Background: a plush puppy walks on stiff legs, and each leg needs a coat that closes the gap to the body without holding the leg back. This is for the front left one. z is up from the floor, x to the tail, y to the right, in mm.

- Upper seam: at z 50, to the body's coat outside and the flat belly cloth inside. It must stay clear of a battery opening with edges at x −29 and y −27.
- Lower seam: to the sole, in a plane square to the leg's bar, 6 mm above the middle of the sole's underside. The part is drawn with the leg swung 10° back and its bar thus 3° back, where this seam runs from z 5 at the toe to z 8 at the heel.
- Leg: a 13 × 6 mm bar at y −31 enters a hard foot whose top rises to z 46.5. It swings 12° each way about an axis at x −48, z 75, and slides 3 mm up and down on it. Below the axis the bar is bent 7° forward, so it points from 5° back to 19° forward.
- Between the ends of the stride the heel's lower seam moves 28 mm forward and 5 mm down. It lies at z 10 with the leg back.
- The coat's cloth is 1.5 mm with its pile pressed.
- 100,000 a year.

At the heel, the cloth between the seams is 40 mm long with the leg back. With the leg forward it must span √(28² + 45²) = 53 mm. A plain tube would pull 13 mm short and load the motor.

So the sleeve folds inward just under its upper seam, in a hidden pleat up to 9 mm deep that can give up to 17 mm. The fold's mouth stays at least 8.5 mm from the leg's axis, clear of the 13 mm bar as sewn; at the forward end of each stride the bar pushes the soft fold some 8 mm ahead of it. That drags on the leg, and for nothing: in front the seams draw nearer as the leg swings forward, so the cloth there needs no slack. The pleat must run out to nothing in front of the bar, which reaches x −64, while the unfolded cloth would lie at about x −66. The fold's underside is at z 46.8, only 0.3 mm above the foot at full lift, so the cloth's thickness has to be held.

Below the pleat the outline blends from the body's side into a round shank and a paw that points forward. The upper edge goes round the battery opening in a wide curve.

It is plush, stretched over a last and trimmed at both seams.

CAD program (build123d, mm):

```python
"""Front left sleeve."""

import bisect
import functools
import itertools
import math
from build123d import *

FRONT_X, REAR_X, HIP_Z = -48, 53, 75  # the rods that guide the front legs and carry the rear ones
LEG_Y = 31
THROW, LEVER = 3, 14.5  # eccentric, and the arm it works on: 12 degrees each way
CRANK_Z = HIP_Z + LEVER
CRANK_ANGLE = 40
LINK_LENGTH, LINK_SLANT = 101, 16  # the link's rear post lies square to it at mid swing
LEG = 75  # from the hip to the sole
FRONT_KNEE, FRONT_SPLAY, REAR_SPLAY = 12.3, 7, -7  # the legs spread a little fore and aft
TAIL_X = 58
NECK_X, NECK_Z, NECK_LEAN = -55, 116, 3  # middle of the collar; the neck leans forward
LEFT, RIGHT = -1, 1
CLOTH = 1.5  # backing with its pile pressed flat
BELLY_Z = 50  # the seam between body and legs, which the pile hides
TRUNK = ((-2, 0, 77), (78, 46, 40), 3.2)
CHEST = ((-53, 0, 76), (35, 37, 38), 2.6)
RUMP = ((50, 0, 81), (29, 39, 37), 3.3)
SHOULDER = ((-46, 27, 70), (28, 25, 38), 2.3)
HAUNCH = ((54, 29, 68), (25, 24, 40), 2.2)
NECK_MOUND = (33.5, -12, 18, 3.5)  # radius, height of its middle over the collar, half height, fullness
TAIL_MOUND = ((TAIL_X - 4, 0, 107), (23, 20, 14), 3.5)
PAW = ((-2, 0, 13), (24.5, 21, 18), 2.4)  # from the middle of the sole
FRONT_SHANK = ((6, 0, 25), (3, 0, 66), 22, 25)
REAR_SHANK = ((6, 0, 21), (3, 0, 66), 19.5, 21)
SOLE_TOP = 6
TUCK, TUCK_GAP, TUCK_FOOT, TUCK_MOUTH = 9, 0.2, BELLY_Z - 4.7, 8.5  # a pleat under each leg's seam gives up to 17 of slack for the stride, and is clear of the bar as drawn
COLLAR_R = 32.5
COLLAR_W = 9
COLLAR_TILT = 5
COLLAR_TURN = 25
BAY_X = 6
DOOR_L = 59.4
DOOR_HALF = 24.6
DOOR_OPENING = (DOOR_L + 5.4, 2 * DOOR_HALF + 4, BAY_X - 2.3)  # in the belly's cloth: long, wide, and its middle
NECK = Pos(NECK_X, 0, NECK_Z) * Rot(0, -NECK_LEAN, 0)
COLLAR = NECK * Rot(0, -COLLAR_TILT, 0) * Rot(0, 0, 180 - COLLAR_TURN)


def polar(radius, angle):
    return radius * math.cos(math.radians(angle)), radius * math.sin(math.radians(angle))


def eccentric_at(side):
    """Middle of that side's eccentric, in x and z."""
    dx, dz = polar(side * THROW, CRANK_ANGLE)
    return FRONT_X + dx, CRANK_Z + dz


def rear_post_at(side):
    """Where the link's rear ring stands: LINK_LENGTH from the eccentric and LEVER from the hip."""
    x, z = eccentric_at(side)
    gap = math.hypot(x - REAR_X, z - HIP_Z)
    opening = math.acos((gap**2 + LEVER**2 - LINK_LENGTH**2) / (2 * gap * LEVER))
    dx, dz = polar(LEVER, math.degrees(math.atan2(z - HIP_Z, x - REAR_X) + opening))
    return REAR_X + dx, HIP_Z + dz


def hip(front, side):
    """A leg's place: the middle of its bearing, with z up along the leg."""
    if front:
        x, z = eccentric_at(side)
        return Pos(x, side * LEG_Y, z) * Rot(0, math.degrees(math.atan2(x - FRONT_X, z - HIP_Z)), 0)
    x, z = rear_post_at(side)
    return Pos(REAR_X, side * LEG_Y, HIP_Z) * Rot(0, math.degrees(math.atan2(REAR_X - x, HIP_Z - z)) - LINK_SLANT, 0)


def shin(front):
    """From a leg's bearing to the top of its straight part."""
    return Pos(0, 0, -FRONT_KNEE) * Rot(0, FRONT_SPLAY, 0) if front else Rot(0, REAR_SPLAY, 0)


def foot(front, side):
    return hip(front, side) * shin(front) * Pos(0, 0, -LEG)


def lump(at, half, n):
    """n: 2 an ellipsoid, 3 full, 6 nearly a box."""

    def distance(p):
        q = [abs(v - c) / h + 1e-9 for v, c, h in zip(p, at, half)]
        r = sum(v**n for v in q) ** (1 / n)
        return (r - 1) / math.hypot(*((v / r) ** (n - 1) / h for v, h in zip(q, half)))

    return distance


def column(radius, middle, half, n):
    """A lump that is round about z."""
    side = lump((0, 0, middle), (radius, radius, half), n)
    return lambda p: side((math.hypot(p[0], p[1]), 0, p[2]))


def roll(a, b, radius_a, radius_b):
    way = [v - u for u, v in zip(a, b)]

    def distance(p):
        t = min(max(sum((v - u) * w for v, u, w in zip(p, a, way)) / sum(w * w for w in way), 0), 1)
        return math.dist(p, [u + t * w for u, w in zip(a, way)]) - radius_a - t * (radius_b - radius_a)

    return distance


def blend(width, *shapes):
    """The shapes joined, with the creases between them rounded over that width."""
    join = lambda a, b: min(a, b) - max(width - abs(a - b), 0) ** 3 / (6 * width**2)
    return lambda p: functools.reduce(join, (shape(p) for shape in shapes))


def dent(width, shape, *hollows):
    around = blend(width, lambda p: -shape(p), *hollows)
    return lambda p: -around(p)


def placed(where, shape):
    frame = Plane(where)
    (x, y, z), axes = tuple(frame.origin), [tuple(v) for v in (frame.x_dir, frame.y_dir, frame.z_dir)]
    return lambda p: shape([(p[0] - x) * a + (p[1] - y) * b + (p[2] - z) * c for a, b, c in axes])


def both_sides(shape):
    return lambda p: shape((p[0], abs(p[1]), p[2]))


def reach(shape, start, way, depth):
    """The point at that depth under the face, on the way out from start."""
    at = lambda s: [u + s * w for u, w in zip(start, way)]

    def height(s):
        p = at(s)
        here = shape(p)
        if not depth or here < -3 * depth - 2:
            return here + depth
        slope = math.hypot(*((shape([v + 0.01 * (i == k) for i, v in enumerate(p)]) - here) / 0.01 for k in range(3)))
        return here / max(slope, 0.7) + depth

    near, far, low, high = 0, 0, 0, height(0)
    while high < 0:
        near, low, far = far, high, far + min(max(-0.8 * high, 0.5), 8)
        high = height(far)
    for _ in range(5):
        low = max(low, near - far)
        s = near + (far - near) * low / (low - high) if low < 0 else near
        here = height(s)
        near, low, far, high = (s, here, far, high) if here < 0 else (near, low, s, here)
    return at(s)


def sections(shape, base, size, depth, spread=(0, 0), rise=(0, 0, 0), count=(48, 16)):
    """Rings of points from the plane base to the tip, evenly spaced along each meridian. Rays find them, which start from an oval
    of half sizes spread: level ones along rise, then a fan in the proportions of size. count: points in a ring, and rings."""
    around, rings = count
    level = math.hypot(*rise) / (math.hypot(*rise) + 1.6 * size[2])
    steps = [0.12, 0.45, *range(1, rings - 1), rings - 1.45, rings - 1.12]  # closer at the ends, where a loft would swing

    def point(turn, t):
        out, up = polar(1, 89 * max(t - level, 0) / (1 - level))
        c, s = polar(out, turn)
        start = base.from_local_coords(Vector(rise) * min(t / level if level else 0, 1) + Vector(spread[0] * c, spread[1] * s))
        way = (base.x_dir * size[0] * c + base.y_dir * size[1] * s + base.z_dir * size[2] * up).normalized()
        return reach(shape, tuple(start), tuple(way), depth)

    def meridian(turn):
        rough = [point(turn, k / (rings - 1)) for k in range(rings)]
        run = [0, *itertools.accumulate(map(math.dist, rough, rough[1:]))]
        spots = [(bisect.bisect(run, s := run[-1] * k / (rings - 1)) - 1, s) for k in steps]
        return [rough[0], *(point(turn, (i + (s - run[i]) / (run[i + 1] - run[i])) / (rings - 1)) for i, s in spots), rough[-1]]

    *rest, last = [[Vector(p) for p in ring] for ring in zip(*(meridian(360 * k / around) for k in range(around)))]
    middle = sum(last, Vector()) / around
    tip = Plane(middle, z_dir=(last[0] - middle).cross(last[around // 4] - middle))
    return [*rest, [p.project_to_plane(tip) for p in last]]


def hoop(ring):
    return Wire([Edge.make_spline(ring, periodic=True, parameters=list(range(len(ring) + 1)))])


def stuffed(form, depth=0.0):
    """The solid of a form, or of what lies that deep under its face."""
    return Solid.make_loft([hoop(ring) for ring in sections(depth=depth, **form)])


def paw():
    rocker = lambda p: LEG - math.hypot(p[0], p[2] - LEG)  # the sole rolls about the hip
    return dent(3, lump(*PAW), rocker)


def leg(front, side):
    shank = roll(*(FRONT_SHANK if front else REAR_SHANK))
    return placed(foot(front, side), blend(7, paw(), shank))


def collar_groove(p):
    """Where the collar draws the neck in."""
    out = math.hypot(p[0], p[1]) - COLLAR_R - 3
    return math.hypot(min(out, 0), min(p[2] + COLLAR_W / 2 - 2 - max(out, 0) ** 2 / 20, 0)) - 2.7


def body():
    trunk = blend(10, lump(*TRUNK), lump(*CHEST), lump(*RUMP), both_sides(lump(*SHOULDER)), both_sides(lump(*HAUNCH)))
    legs = [leg(front, side) for front in (True, False) for side in (LEFT, RIGHT)]
    return dent(4, blend(8, trunk, placed(NECK, column(*NECK_MOUND)), lump(*TAIL_MOUND), *legs), placed(COLLAR, collar_groove))


def door_keepout(p):
    """The belly's opening for the door, well rounded, which the legs' seams go round."""
    length, width, middle = DOOR_OPENING
    x, y = abs(p[0] - middle) - length / 2 + 16, abs(p[1]) - width / 2 + 16
    return math.hypot(max(x, 0), max(y, 0)) + min(max(x, y), 0) - 22.3


def sleeve_form(front, side):
    """Below the seam the sleeve leaves the body's outline and becomes the leg."""
    place, own, whole = foot(front, side), leg(front, side), body()
    axis = Axis(place)
    top, ankle = axis.intersect(Plane.XY.offset(TUCK_FOOT)), (place * Pos(-2, 0, 16)).position
    hem = dent(3, lambda p: whole((p[0], p[1], BELLY_Z)), lambda p: 0.5 + 2.5 * side * p[1] / (LEG_Y + 20) - own(p))
    hem = dent(9, hem, door_keepout)

    def shape(p):
        t = min(max((BELLY_Z - p[2]) / 16, 0), 1)
        share = t * t * (3 - 2 * t)
        return share * own(p) + (1 - share) * hem(p)

    base = Plane(top, x_dir=(1, 0, 0), z_dir=(0, 0, -1))
    return dict(shape=shape, base=base, size=(24, 21, 16), rise=tuple(base.to_local_coords(ankle)), count=(64, 20))


def sole_seam(front, side):
    return Plane(foot(front, side)).offset(SOLE_TOP)


def pleat(form):
    """Rings along a sleeve's pleat, from its foot up to the seam: those of the pile's side, and those of the backing."""
    middle, low, half = form["base"].origin, BELLY_Z - CLOTH - TUCK_GAP, CLOTH + TUCK_GAP / 2
    rays = []
    for outer, inner in zip(*(sections(depth=depth, **{**form, "count": (form["count"][0], 2)})[0] for depth in (0, CLOTH))):
        out, wall, inside = (outer - middle).normalized(), (outer - middle).length, (inner - middle).length
        seam, under = (math.dist(reach(form["shape"], (middle.X, middle.Y, BELLY_Z), tuple(out), depth)[:2], tuple(middle)[:2]) for depth in (0, CLOTH))
        rays.append((out, wall, inside, seam, under, max(min(wall, seam) - TUCK - CLOTH, TUCK_MOUTH)))
    rim = [out * mouth for out, *_, mouth in rays]
    pile, backing = [], []
    for (out, wall, inside, seam, under, mouth), before, after in zip(rays, rim[-1:] + rim, rim[1:] + rim):
        deep = half / max(out.cross((after - before).normalized()).length, 0.5)  # the fold is as thick as the cloth, square to its rim
        fold, lip = mouth + deep - 0.1, (wall + seam) / 2
        bed = lip - seam + under
        turn = [(mouth + deep * (1 - math.sin(a)), BELLY_Z - half - half * math.cos(a)) for a in map(math.radians, range(0, 181, 30))]
        rows = ([(wall, TUCK_FOOT), (lip, low - 1.6), (lip - 0.25, low - 0.4), (bed, low), (fold, low), (fold, low + TUCK_GAP), (under, low + TUCK_GAP), (seam - 0.3, BELLY_Z - 1.15), (seam, BELLY_Z)],
                [(inside, TUCK_FOOT), (bed, low - CLOTH - 0.3), (bed - 0.1, low - CLOTH - 0.1), (bed - 0.3, low - CLOTH), *turn, (under - 0.2, BELLY_Z)])
        for rings, row in zip((pile, backing), rows):
            rings.append([Vector(middle.X, middle.Y, z) + out * r for r, z in row])
    return [[list(ring) for ring in zip(*rings)] for rings in (pile, backing)]


def sleeve_faces(form, depth, rings):
    """The faces of a sleeve's form at that depth, and on from its base through those rings."""
    solid = stuffed(form, depth)
    base = solid.faces().sort_by(Axis.Z)[-1]
    strips = [Face.make_surface_from_curves(hoop(a).edge(), hoop(b).edge()) for a, b in zip(rings, rings[1:])]
    return [*(face for face in solid.faces() if not face.is_same(base)), *strips]


def point(place, *at):
    return [round(v, 3) for v in (place * Pos(at or (0, 0, 0))).position]


front = True
side = LEFT

form = sleeve_form(front, side)
pile, backing = pleat(form)
with BuildPart() as cloth:
    add(Solid(Shell([*sleeve_faces(form, 0, pile), *sleeve_faces(form, CLOTH, [*backing, pile[-1]])])).fix())
    split(bisect_by=sole_seam(front, side), keep=Keep.TOP)

result = cloth.part
```
